This part packs a low-voltage winding out to the full height of its coil stack, above and below. There are six in a transformer, 1,800 a year.

Measure from the coil's axis. The winding lies between radii of 125.1 and 136.1 mm and is 470 mm high; the stack is 500 mm high. Air ducts 12 mm wide run up both sides of the winding and must stay open.

At the top, a taped copper terminal rises from the winding's outer face. It stands 7.5 to 37.5 mm to one side of a radial centre line. Four blocks, each 40 mm wide, press from above with up to 6.7 kN each. The nearest two point 30 degrees either side of that centre line. The winding may reach about 160 °C.

The gap to fill is (500 - 470) / 2 = 15 mm at each end, and the ducts allow no more than the winding's own width. So the ring is 15 mm high, with an inner radius of 125.1 mm and 11 mm of wall.

I saw it from filament-wound glass tube, which insulates and is already round. Its resin must be of class H, good for 180 °C; common epoxy tube is of class B or F, for 130 or 155 °C, and doesn't stand the heat of this winding. If one block's whole 6.7 kN came on this ring, it would press on 40 × 11 mm with 15 MPa.

The terminal needs a way out. I mill an opening 78 mm wide, which leaves 1.5 mm beside the tape. It is symmetrical about the centre line, although the terminal uses one half only. The ring can then be fitted either way up, and one part serves top and bottom.

The opening ends 39 mm from the centre line. The nearest blocks begin about 44 mm from it, so they still bear on full ring.

The model, in FreeCAD:

```python
"""LV outer ring."""

import FreeCAD as App
import Part
from FreeCAD import Vector

COIL_H, BORE_R, CYLINDER_T = 500, 99, 3
LV_BUILD = 11
LV_H = 470
STICK_PLAY = 0.1
STICK_T = {"LV": 12, "HV": 9}
LV_RING_GAP = 78
LV_INNER_R = BORE_R + CYLINDER_T
LV_OUTER_R = LV_INNER_R + LV_BUILD + STICK_T["LV"] + STICK_PLAY


def ring(outside, bore, height):
    return Part.makeCylinder(outside / 2, height).cut(Part.makeCylinder(bore / 2, height))


def tube(radius, build, height):
    return ring(2 * (radius + build), 2 * radius, height)


radius = LV_OUTER_R
build = LV_BUILD
coil_height = LV_H
gap = LV_RING_GAP

packing = tube(radius, build, (COIL_H - coil_height) / 2)
packing = packing.cut(
    Part.makeBox(radius, gap, COIL_H, Vector(radius / 2, -gap / 2, -COIL_H / 2))
)

result = packing
Part.show(result)
```
